Motors leave the works with a ground, oiled shaft end and a key already fitted. Both need protection until the customer mounts a pulley. All distances are forward from the motor's mounting face unless stated.

- Shaft: 24 mm across, 50 mm long, with a chamfered tip.
- Key: 8 mm wide, from 5 to 45 mm, standing 3 mm above the shaft.
- A rubber lip seal 40 mm across surrounds the shaft, 2 mm behind the mounting face, and must be shielded from dirt.
- Collar: a steel ring 30 mm across on the shaft, under the seal's lip. Its front end is level with the mounting face.
- The protector has to stay on in transit with the motor lying any way, and come off by hand without marking the shaft.
- It is thrown away after use, so it should cost cents.
- Quantity: 5,000 a year.

Soft polyethylene grips without scratching and costs little, so the cap is moulded in LDPE with 1 mm walls.

The bore has 0.3 mm of play at the shaft's tip and opens toward the mouth by half a degree a side, which also frees it from the core. Grip comes from three ribs near the closed end. They are 22 mm long and bite 0.25 mm at their middle. A run-out of 8 mm leads the shaft in. The ribs stand only 0.5 mm high and stay stiff, but the thin wall flexes between them, where a full tight bore would jam on small errors of size.

A ridge along one side makes room for the key, with 0.5 mm to spare around it at the mouth and 0.1 mm at the key's far end. At the mouth a 42 mm flange covers the seal, and its rim reaches 1.5 mm behind the mounting face, 0.5 mm short of the seal. The flange stops against the collar's end, which keeps that gap.

A 1.5 mm hole in the tip lets air out as the cap goes on.

CAD program (CadQuery, mm):

```python
"""Shaft cap. The protector that covers shaft and key until the motor is fitted.

Z = 0 is the motor's mounting face and +Z points to the rear, so distances forward of the face are negative. The key lies on +X.
"""

import math
import cadquery as cq

SHAFT_D = 24
SHAFT_L = 50
KEY = (8, 7, 40)
KEY_DEPTH = 4
CAP_T, CAP_L, CAP_FLANGE_D, CAP_RIM, CAP_DRAFT = 1, 52.5, 42, 1.5, 0.5
CAP_VENT_D, CAP_VENT_R = 1.5, 8.5
CAP_PLAY, CAP_GRIP, CAP_RIB_L, CAP_RIB_LEAD, CAP_RIB_W = 0.3, 0.25, 22, 8, 1.6    # three ribs grip the shaft's end, by 0.25 at their middle


def lean(height, angle):
    return height * math.tan(math.radians(angle))


key_top = SHAFT_D / 2 - KEY_DEPTH + KEY[1]
tip, inside = -CAP_L, CAP_T - CAP_L
mouth = (SHAFT_D + CAP_PLAY) / 2 + lean(SHAFT_L, CAP_DRAFT)
rim = CAP_FLANGE_D / 2


def ridge(wall):
    """The drafted ridge over the key, grown by a wall."""
    depth = CAP_L - 1.5 - CAP_T + wall
    w, top = KEY[0] / 2 + 0.5 + wall, key_top + 0.5 + wall

    def outline(by):
        return (
            cq.Sketch()
            .push([((2 + top) / 2, 0)])
            .rect(top - 2 - 2 * by, 2 * (w - by))
            .reset()
            .vertices(">X")
            .fillet(0.7 + wall / 2 - by)
            .reset()
        )

    end = outline(lean(depth, CAP_DRAFT)).moved(cq.Location(cq.Vector(0, 0, -depth)))
    return cq.Workplane("XY").placeSketch(outline(0), end).loft(ruled=True)


def rib_section(r, r_half, root, root_half, z):
    corners = [(r, -r_half, z), (root, -root_half, z), (root, root_half, z), (r, r_half, z)]
    return cq.Wire.makePolygon([cq.Vector(*p) for p in corners], close=True)


tip_corner = (mouth + CAP_T - lean(CAP_L, CAP_DRAFT), tip, 0)
neck_corner = (mouth + CAP_T, -CAP_T, 0)
flange_corner = (rim, -CAP_T, 0)
profile = (
    cq.Sketch()
    .polygon([(0, tip), tip_corner[:2], neck_corner[:2], flange_corner[:2], (rim + 0.1, CAP_RIM),
              (rim - CAP_T + 0.1, CAP_RIM), (rim - CAP_T, 0), (0, 0), (0, tip)])
    .vertices(cq.selectors.NearestToPointSelector(tip_corner)).fillet(0.8).reset()
    .vertices(cq.selectors.NearestToPointSelector(neck_corner)).fillet(0.8).reset()
    .vertices(cq.selectors.NearestToPointSelector(flange_corner)).fillet(0.6).reset()
)
bore = (
    cq.Workplane("XZ")
    .polyline([(0, inside), (mouth - lean(-inside, CAP_DRAFT), inside), (mouth, 0), (0, 0)])
    .close()
    .revolve(360, (0, 0, 0), (0, 1, 0))
)
part = (
    cq.Workplane("XZ")
    .placeSketch(profile)
    .revolve(360, (0, 0, 0), (0, 1, 0))
    .union(ridge(CAP_T))
    .cut(ridge(0))
    .cut(bore)
)

crest, root, w = SHAFT_D / 2 - CAP_GRIP - lean(CAP_RIB_L / 2, CAP_DRAFT), mouth + CAP_T / 3, CAP_RIB_W / 2
by = lean(CAP_RIB_L, CAP_DRAFT)
flare = w / 2 / (root - crest)    # the rib's flanks widen towards its root
side = by * math.hypot(1, flare)
rib = cq.Workplane(obj=cq.Solid.makeLoft([
    rib_section(crest, w, root, 1.5 * w, inside),
    rib_section(crest + by, w + flare * by - side, root - by, 1.5 * w - flare * by - side, inside + CAP_RIB_L),
    rib_section(mouth, w / 2, root, 0.75 * w, inside + CAP_RIB_L + CAP_RIB_LEAD),
], True))
for angle in (60, 180, 300):
    part = part.union(rib.rotate((0, 0, 0), (0, 0, 1), angle))

vent = cq.Workplane("XY", origin=(CAP_VENT_R, 0, tip)).circle(CAP_VENT_D / 2).extrude(CAP_T)
result = part.cut(vent)
```
